Design the body of a general air-bearing pad for the flat ways of a measuring machine.

- Each pad carries up to 270 N on a film of 6 microns, fed at 0.55 MPa.
- A 5 mm ball on a stud presses on its middle, with the ball's centre 10.5 mm above the way. The pad must align itself to the way.
- An O-ring of 1 mm cord, held in the pad, grips the stud's 5 mm neck, so that the pad stays on when lifted off the way.
- The wall that carries the stud is 14 mm above the way. The ways leave 50 mm of width.
- A 2.5 mm thick porous graphite disc, cut to suit, is glued into the face.
- M3 air fittings enter from two opposite sides, 5 mm above the way; air must also pass on to the next pad.
- 360 a year.

Nothing here calls for a preferred direction, so the pad is a disc and can be turned. At 40 mm diameter, the rim leaves 37 mm of graphite, so 0.55 MPa acts on 1,075 mm², 591 N in theory. The 270 N load is 46% of that.

Aluminium is stiff enough at this size. With 9.5 mm of metal behind the graphite, a strip from the centre to the edge droops about 0.9 micron under load. The body is 12 mm thick, which leaves 2 mm to the wall for tilting.

The ball sits in a drilled cone, with a 6.6 mm seat for the O-ring round its mouth. One bore right across the disc joins both M3 ports, so air passes on to the next pad. It opens into a ring groove 2 mm wide beneath the graphite. A 1.5 mm rim locates the disc.

The model, in FreeCAD:

```python
"""Air pad."""

import math
import FreeCAD as App
import Part
from FreeCAD import Vector

X = Vector(1, 0, 0)
Z = Vector(0, 0, 1)
BOTH = (-1, 1)

PITCH = {3: 0.5, 4: 0.7, 5: 0.8, 6: 1, 8: 1.25, 10: 1.5, 12: 1.75, 16: 2}
DRILL_POINT = 0.3  # height of a drill's cone, in diameters
PAD_D = 40
PAD_T = 12
PORT_Z = 5
PORT_DEPTH = 5
PAD_RIM, FACE_T, FEED_RING_IN, FEED_RING = 1.5, 2.5, 6, 2
BALL_D = 5
BALL_Z = 10.5
KEEPER_SEAT = (6.6, 1.5)


def rectangle(u, v):
    return [(u[0], v[0]), (u[1], v[0]), (u[1], v[1]), (u[0], v[1])]


def about(width, middle=0):
    return middle - width / 2, middle + width / 2


def rod(start, way, d, length):
    return Part.makeCylinder(d / 2, length, Vector(*start), way)


def turned(profile):
    """Revolves corners (radius, z) about the z axis."""
    points = [Vector(u, 0, v) for u, v in profile]
    face = Part.Face(Part.makePolygon(points + points[:1]))
    return face.revolve(Vector(0, 0, 0), Z, 360)


def ball_socket(pad, back=PAD_T):
    socket, cone_tip = BALL_D + 0.1, BALL_Z - BALL_D / 2 / math.sin(math.radians(59))
    shoulder = cone_tip + DRILL_POINT * socket
    pad = pad.cut(turned([(0, cone_tip), (socket / 2, shoulder), (socket / 2, back), (0, back)]))
    return pad.cut(rod((0, 0, back), -Z, *KEEPER_SEAT))


d = PAD_D

r = d / 2
pad = turned([(0, 0), (r - 0.3, 0), (r, 0.3), (r, PAD_T - 2), (r - 2, PAD_T), (0, PAD_T)])
pad = ball_socket(pad)
pad = pad.cut(rod((-r, 0, PORT_Z), X, 3 - PITCH[3], d))
for s in BOTH:
    pad = pad.cut(rod((s * r, 0, PORT_Z), Vector(-s, 0, 0), 3, PORT_DEPTH))
pad = pad.cut(rod((0, 0, 0), Z, d - 2 * PAD_RIM, FACE_T))
pad = pad.cut(turned(rectangle(about(FEED_RING, r - FEED_RING_IN), (FACE_T, FACE_T + FEED_RING))))  # opens into the cross bore

result = pad
Part.show(result)
```
